- 1,500 a year, for a crane drive whose motor and gearbox lie on opposite sides of the wheel. This shaft takes the motor's torque through the hollow wheel shaft.
- Stations in mm from the wheel's middle, plus toward the gearbox.
- Wheel shaft: bore 17 from -7 to 71.5.
- Ball bearing 12 x 21 x 5 at -12 to -7; it also holds the shaft endwise. A spiral retaining ring without lugs, 1 thick, for a groove 11.3 x 1.1, keeps it on the shaft.
- Seal for 15 mm at 71.5 to 76.5, then a needle bearing without inner ring, 15 x 21 x 12. Both are in place when the shaft is pushed in from the gearbox.
- Coupling cross: slot 6 wide and 7 deep, mouth at -15. An M3 shoulder screw on the axis, thread 7 long, ties it to this shaft.
- Driven gear: 62 teeth, module 1, profile shift -0.3, at 108.5 to 119.5, centre distance 37, reduction 62:12.
- 3,380 rpm, 1.05 N m, peak 2.45.

Needles, seal and gear teeth all run directly on this shaft, so it is turned from 16MnCr5, hobbed, case hardened and ground.

It enters tail first. The 13.6 mm body swells to the 15 mm race over a smooth cone, so no tooth or sharp step touches the seal's lip. In the 17 mm bore that leaves 1.7 mm round the body and 1 mm round the race.

The pinion has 12 teeth. Below 17 a hob undercuts them unless the profile is shifted by at least 5/17 = 0.29 modules; I use 0.3. Ahead of it a 10 mm neck, just under the 10.1 mm tooth roots, lets the hob run out. At the peak the tooth force is 2,450 / 6 / cos 20° = 435 N. It acts 19 mm from the neck's far end and bends it with 435 x 19 / 98 = 84 MPa.

A tang 5.92 mm thick slides in the coupling's slot and is tapped M3. A shoulder and a ring groove hold the ball bearing.

The part in CadQuery (millimetres):

```python
"""Pinion shaft. It stays in the gearbox, on two bearings of its own. It goes in tail first, so that only a smooth cone and the race meet needles and seal"""

import math
import cadquery as cq

TIGHT = 0.01
SLIP = 0.04  # play on each side of the tang in its slot, off the shaft
EDGE = 0.5  # the usual chamfer
RELIEF, RELIEF_W = 0.4, 1.3  # for the grinding wheel at a shoulder: off the diameter, and its width
FACE_Y = 55
CROSS_D = 20
CROSS_SLOT = 6
CROSS_SCREW_THREAD = (3, 0.5, 7)
TANG_HOLE_L = 10
TANG_W = CROSS_SLOT - 2 * SLIP
PINION_TANG = (-21.5, -14.5)
INPUT_BEARING_Y, PINION_BODY_D, SEAL_LEAD_Y = -12, 13.6, (58, 62)
B6801 = (12, 21, 5)
HK1512 = (15, 21, 12)
NEEDLE_RACE_D = HK1512[0]
GROOVE_12 = (11.3, 1.1)
STAGE_1 = (1, 12, 62, 0.3)
PINION_BACKLASH = 0.02  # the pinions' tips stay 0.4 modules wide
PINION_AT, PINION_W, NECK_D, NECK_L = 52, 14, 10, 12  # a hob runs out in a neck

module, count, _, shift = STAGE_1
tip_d = module * (count + 2 + 2 * shift)


def polar(r, degrees):
    return r * math.cos(math.radians(degrees)), r * math.sin(math.radians(degrees))


def tooth_gap(beyond=0.1):
    """A gap of involute teeth, 20 degrees, centred on +x; its flanks run so many modules beyond the tips."""
    angle = math.radians(20)
    pitch = module * count / 2
    base, root, top = pitch * math.cos(angle), pitch + module * (shift - 1.25), tip_d / 2 + beyond * module
    thick, foot = module * (math.pi / 2 + 2 * shift * math.tan(angle)) - PINION_BACKLASH, max(base, root)

    def flank(r):
        roll = math.acos(min(base / r, 1))
        return polar(r, 180 / count - math.degrees(thick / (2 * pitch) + math.tan(angle) - angle - math.tan(roll) + roll))

    return (
        cq.Workplane("XY")
        .moveTo(root, 0)
        .lineTo(*flank(root))
        .lineTo(*flank(foot))
        .threePointArc(flank((2 * foot + top) / 3), flank(top))
        .lineTo(top + module, 0)
        .mirrorX()
        .extrude(PINION_W)
    )


def tang_flats(end, root):
    """What is milled off both sides of a shaft's end to leave a tang for the coupling."""
    return (
        cq.Workplane("XZ")
        .polyline([(TANG_W / 2, end), (CROSS_D, end), (CROSS_D, root), (TANG_W / 2, root)])
        .close()
        .extrude(CROSS_D, both=True)
        .edges("<X and >Z")
        .fillet(EDGE)
        .mirror("YZ", union=True)
    )


# z counts from the middle of the tyre toward the gearbox
tail = PINION_TANG[0]
pinion = FACE_Y + PINION_AT
end = pinion + PINION_W
journal = B6801[0] + TIGHT
groove_d, groove_w = GROOVE_12
shoulder = INPUT_BEARING_Y + B6801[2]
cone, race = SEAL_LEAD_Y

shaft = (
    cq.Workplane("XZ")
    .polyline([
        (0, tail),
        (journal / 2 - EDGE, tail),
        (journal / 2, tail + EDGE),
        (journal / 2, INPUT_BEARING_Y - groove_w),
        (groove_d / 2, INPUT_BEARING_Y - groove_w),
        (groove_d / 2, INPUT_BEARING_Y),
        (journal / 2, INPUT_BEARING_Y),
        (journal / 2, shoulder - RELIEF_W),
        ((journal - RELIEF) / 2, shoulder - RELIEF_W),
        ((journal - RELIEF) / 2, shoulder),
        (PINION_BODY_D / 2, shoulder),
        (PINION_BODY_D / 2, cone),
        (NEEDLE_RACE_D / 2, race),
        (NEEDLE_RACE_D / 2, pinion - NECK_L - 3),
        (NEEDLE_RACE_D / 2 - 1, pinion - NECK_L),
        (NECK_D / 2, pinion - NECK_L),
        (NECK_D / 2, pinion),
        (tip_d / 2, pinion),
        (tip_d / 2, end - EDGE),
        (tip_d / 2 - EDGE, end),
        (0, end),
    ])
    .close()
    .revolve(360, (0, 0, 0), (0, 1, 0))
)

# the teeth, with one on +x
gap = tooth_gap().translate((0, 0, pinion))
for i in range(count):
    shaft = shaft.cut(gap.rotate((0, 0, 0), (0, 0, 1), (i + 0.5) * 360 / count))

shaft = shaft.cut(tang_flats(*PINION_TANG))
shaft = shaft.cut(
    cq.Workplane("XY", origin=(0, 0, tail)).circle(CROSS_SCREW_THREAD[0] / 2).extrude(TANG_HOLE_L)  # M3
)

result = shaft
```
